A patient lies, sits and leans on this padding, part of the back cushion of a tilting therapy bed.

Requirements:
- It is bonded to a flat board, 384 × 368 mm with 24 mm corner radii.
- Four nut flanges stand 1.2 mm proud of the board, each 19 mm across. From the board's centre they lie at x = -102 and +160, 90 mm to either side.
- A cover 1 mm thick is stretched over padding and board, and turned under.
- The covered surface must lie level with the next cushion, 21 mm above the board's top.
- The patient's load is up to 1,000 N, spread over the surface; the nuts must not be felt.
- Used indoors; ten are needed a year.

The height follows from the next cushion: 21 mm less the 1 mm cover leaves 20 mm of foam. With so little depth the foam must be firm, or the patient would feel the board. Spread over 384 × 368 mm, 1,000 N is about 7 kPa.

The outline is the board's own, so the cover meets one straight side wall with no step. The upper edge is rounded 8 mm all round. That takes the hard rim away from the patient's sides and lets the cover pull over smoothly.

The underside stays flat. The nut flanges sink 1.2 mm into it, which firm foam takes without pockets. It is routed from sheet, edge rounding included; a moulded pad would need a tool for ten pieces a year.

The model, in CadQuery:

```python
"""Back foam."""

import cadquery as cq

PAD_T, BOARD_T, SKIN_T, PAD_R, PAD_EDGE = 33, 12, 1, 25, 8
PADS = {"Head": (647, 1232, 185), "Back": (254, 640, 185), "Leg": (-98, 222, 130), "Calf": (-440, -104, 80)}  # each pad with its cover: first x, last x, half width


def pad_block(pad, inset, height):
    x0, x1, u = PADS[pad]
    return (
        cq.Workplane("XY")
        .rect(x1 - x0 - 2 * inset, 2 * (u - inset))
        .extrude(height)
        .edges("|Z")
        .fillet(PAD_R - inset)
    )


pad = "Back"

result = pad_block(pad, SKIN_T, PAD_T - BOARD_T - SKIN_T).faces(">Z").edges().fillet(PAD_EDGE)
```
